Each front wheel of a robotic mower hangs on an arm that swings about a lengthwise 10 mm shaft. We need 60,000 a year, half per side, for wet grass. Datum (mm): the shaft's axis, where the wheel's axis crosses it; x rearward, z outboard, h up.

Saddles hold the shaft, with inner faces at x -93.5 and 35.5. A 42 x 74 gearmotor lies along z, face at 82, four M3 threads on a 36 circle. The arm holds its 12 mm output shaft in two 12 x 24 x 6 bearings behind a 12 x 25 x 7 seal. The wheel's hub starts at z 107, its tyre's middle is at 118.5. A 16 mm spring presses down at x -48, z 58, h 12.5, with 64 N. Travel is 5.5° down, ended by the tub's floor (h 8, inboard of z -14), and 2° up, ended by a rubber stop at z 60, h 26.8. An 8 x 4 magnet sits at x -80, z -50, h 0. Loads: 45 N standing, 8 N m drive peak.

Right and left arms would be mirror images, so I make the shape even about its horizontal middle plane; one mould then serves both. Glass-filled nylon is stiff enough and does not rust.

A cup with a wall of about 3 mm surrounds the motor, which is screwed to its end. The swing shaft crosses the cup's open mouth 3 mm behind the motor, so the motor goes in first. The tube round the shaft has a 12 mm seat at each end for a flanged plain bush.

The bearing seats open away from each other, with a 3.5 mm shoulder between, and are bored after moulding. The bearings' centres are only 9.5 mm apart, so 45 N at the tyre loads the outer one with 45 × 32.5 / 9.5 = 154 N.

A hollow box beside the cup carries the spring between low ribs. Inboard, a ribbed tongue 57 mm long holds the magnet, and its tip meets the tub's floor at 5.5 degrees.

CAD program (FreeCAD, mm):

```python
"""Swing arm. Even about its middle plane, so that one piece serves both sides."""

import math
import FreeCAD as App
import Part
from FreeCAD import Vector

SIDES = (-1, 1)
DRAFT = 1
INNER_R = 0.5
RIB_R, SMALL_R, SEAT_R = 1.2, 0.8, 0.6  # at the roots of ribs and webs; of low ribs; under a chamfered unit


def tan(degrees):
    return math.tan(math.radians(degrees))


def polar(r, degrees):
    return r * math.cos(math.radians(degrees)), r * math.sin(math.radians(degrees))


def rect(x0, x1, y0, y1, z):
    return Part.makePolygon([Vector(x0, y0, z), Vector(x1, y0, z), Vector(x1, y1, z), Vector(x0, y1, z), Vector(x0, y0, z)])


MAGNET = (8, 4)
AXLE_Z = 110
WALL = 3.2
SHELF_Z = 118
ARM_Y = 92
SADDLES = (-98, 40)
SADDLE_W = 9
BUSH_FLANGE = 1
ARM_ENDS = [x - s * (SADDLE_W / 2 + BUSH_FLANGE + 0.15) for x, s in zip(SADDLES, SIDES)]
ARM_TUBE, ARM_BOX, ARM_REACH, TONGUE, ARM_MAGNET = 17.6, 13, 70, 57, (-80, 50)  # half height and length of its box; its magnet's x, and how far inboard that lies
DROOP = 5.5
MOTOR_D = 42
MOTOR_Z = 82
MOTOR_PCD = 36
MOTOR_CUP, BEARING_6901, SEAL_12, SEAT_GRIP = MOTOR_D + 2.3, (12, 24, 6), (12, 25, 7), 0.06
WHEEL_BEARINGS = (MOTOR_Z + 1, MOTOR_Z + 10.5)  # the first stands clear of the motor's face
NOSE_END = WHEEL_BEARINGS[1] + BEARING_6901[2] + SEAL_12[2]
SPRING_X = -48
SPRING_Y = 150
SPRING_D = 16
DOWN = Vector(0, 0, -1)


def ruled(*wires):
    return Part.makeLoft(list(wires), True, True)


def block(x0, x1, y0, y1, z0, z1, inset=0, draft=0.55):
    """A drafted prism that narrows from z0 to z1."""
    end = inset + abs(z1 - z0) * tan(draft)
    return ruled(rect(x0 + inset, x1 - inset, y0 + inset, y1 - inset, z0), rect(x0 + end, x1 - end, y0 + end, y1 - end, z1))


def rod(start, way, d, length, draft=0):
    if draft:
        return Part.makeCone(d / 2, d / 2 - length * tan(draft), length, start, way)
    return Part.makeCylinder(d / 2, length, start, way)


def post(x, y, d, z0, z1, draft=0.7):
    """A drafted round boss or core pin, d across at z0."""
    return rod(Vector(x, y, z0), Vector(0, 0, z1 - z0), d, abs(z1 - z0), draft)


def seat(start, way, d, depth):
    """The bore of a bush, bearing or seal, open at its start with a lead-in."""
    lead = 1 if depth > 6 else 0.5
    mouth = Part.makeCone(d / 2 + lead / 2, d / 2, lead, start, way)
    return mouth.fuse(Part.makeCylinder(d / 2, depth - lead, start + way * lead, way))


def hull(a, ra, b, rb, z=0):
    """The flat outline round two circles, centred at a and b on the x axis."""
    lean = (ra - rb) / (b - a)
    rise = math.sqrt(1 - lean**2)
    a, b, way = Vector(a, 0, z), Vector(b, 0, z), Vector(1, 0, 0)
    m, n = Vector(lean, rise, 0), Vector(lean, -rise, 0)
    return Part.Wire([
        Part.LineSegment(a + m * ra, b + m * rb).toShape(),
        Part.Arc(b + m * rb, b + way * rb, b + n * rb).toShape(),
        Part.LineSegment(b + n * rb, a + n * ra).toShape(),
        Part.Arc(a + n * ra, a - way * ra, a + m * ra).toShape(),
    ])


def motor_screws():
    return [polar(MOTOR_PCD / 2, 45 + 90 * k) for k in range(4)]


def wheel_seats():
    """The mouth and the shoulder of each wheel bearing's seat."""
    return [(MOTOR_Z, WHEEL_BEARINGS[0] + BEARING_6901[2]), (NOSE_END - SEAL_12[2], WHEEL_BEARINGS[1])]


def arm_bores():
    """From each end of the arm's tube to the motor's cup: the seat of a bush, and room for the shaft."""
    bores = []
    for x, s in zip(ARM_ENDS, SIDES):
        start, way = Vector(x, 0, 0), Vector(-s, 0, 0)
        bores += [seat(start, way, FLANGED_BUSH_OD, 6), rod(start, way, 11.8, abs(x) - 20, 0.55)]
    return bores


def magnet_hole(length=5):
    return rod(Vector(ARM_MAGNET[0], -2.5, -ARM_MAGNET[1]), Vector(0, 1, 0), MAGNET[0] + 0.1, length)


FLANGED_BUSH_OD = 12  # housing bore

cup, outer, (_, seal, seal_w), (front, rear), x = MOTOR_CUP, BEARING_6901[1], SEAL_12, ARM_ENDS, ARM_MAGNET[0]
box, seat_from = (-62, -14, -ARM_BOX, ARM_BOX), SPRING_Y - ARM_Y - SPRING_D / 2 - 0.6
tip = (SHELF_Z - AXLE_Z) / math.cos(math.radians(DROOP)) - TONGUE * tan(DROOP)  # half the tongue's height where it meets the tub
barrel = post(0, 0, cup + 6, 0, MOTOR_Z + 4, 0.55)

arm = block(*box, 0, ARM_REACH).fuse([barrel, post(0, 0, seal + 5.2, MOTOR_Z, NOSE_END, 0.8)]).removeSplitter()
# the foot of the nose
arm = arm.makeFillet(SMALL_R, [e for e in arm.Edges if abs(e.CenterOfMass.z - MOTOR_Z - 4) < 0.01 and e.Length < 100])
# where the box meets the barrel
arm = arm.makeFillet(INNER_R * WALL, [e for e in arm.Edges if e.BoundBox.ZLength > 60 and -30 < e.CenterOfMass.x < -10])

seats = [(SPRING_X - SPRING_D / 2 - 1.6, ARM_REACH - 2), (SPRING_X, seat_from), (SPRING_X + SPRING_D / 2 + 1.6, ARM_REACH - 2)]
ribs = [block(at - 1.6, at + 1.6, -ARM_BOX - 3.3, ARM_BOX + 3.3, 0, end) for at, end in seats]  # round the spring's foot
web = ruled(rect(x - 8, -60.5, -1.8, 1.8, 2), rect(-63, -61, -1.3, 1.3, 50))
arm = arm.fuse(ribs + [web]).removeSplitter()

# the upright roots of the ribs, on the box's sides, and of the web, on its end
roots = []
for e in arm.Edges:
    c = e.CenterOfMass
    if e.BoundBox.ZLength > 40 and -62.5 < c.x < -35:
        if abs(c.y) < 2 or (c.x > -61 and abs(c.y) < ARM_BOX):
            roots.append(e)
arm = arm.makeFillet(SMALL_R, roots)

pocket = block(*box, ARM_REACH, 3, 3.4).cut(barrel)
pocket = pocket.makeFillet(RIB_R, [e for e in pocket.Edges if e.Length > 60])
arm = arm.cut(pocket)

plate = ruled(hull(x + 2, 10, 0, cup / 2 + 4), hull(x + 2, 9.9, 0, cup / 2 + 3.9, 3))
tube = rod(Vector(front, 0, 0), Vector(1, 0, 0), ARM_TUBE, rear - front)
arm = arm.fuse([plate, tube]).removeSplitter()

# it ends the droop and carries the magnet
tongue = block(x - 7.5, x + 7.5, -2.45, 2.45, 0, -TONGUE)
tongue = tongue.fuse([ruled(rect(at - 1.5, at + 1.5, -7, 7, 0), rect(at - 0.9, at + 0.9, -tip, tip, -TONGUE)) for at in (x - 7.5, x + 7.5)]).removeSplitter()
tongue = tongue.makeFillet(SEAT_R, [e for e in tongue.Edges if e.BoundBox.ZLength > 40 and abs(e.CenterOfMass.y) < 3])
arm = arm.fuse(tongue).removeSplitter()

dish = post(0, 0, cup + 20 * tan(0.7), -10, MOTOR_Z, 0.7)
dish = dish.makeFillet(SEAT_R, [e for e in dish.Edges if abs(e.CenterOfMass.z - MOTOR_Z) < 0.01])
arm = arm.cut([dish, post(0, 0, 20.2, MOTOR_Z, NOSE_END, 0), seat(Vector(0, 0, NOSE_END), DOWN, seal, seal_w)])
arm = arm.cut([post(a, b, 5.7, MOTOR_Z + 4, MOTOR_Z + 5, -DRAFT) for a, b in motor_screws()]).removeSplitter()  # flat seats for the screws' heads
arm = arm.cut([seat(Vector(0, 0, mouth), Vector(0, 0, math.copysign(1, shoulder - mouth)), outer - SEAT_GRIP, abs(shoulder - mouth)) for mouth, shoulder in wheel_seats()])
arm = arm.cut(arm_bores() + [magnet_hole()] + [post(a, b, 3.4, MOTOR_Z + 4, MOTOR_Z) for a, b in motor_screws()])

result = arm.removeSplitter()
Part.show(result)
```
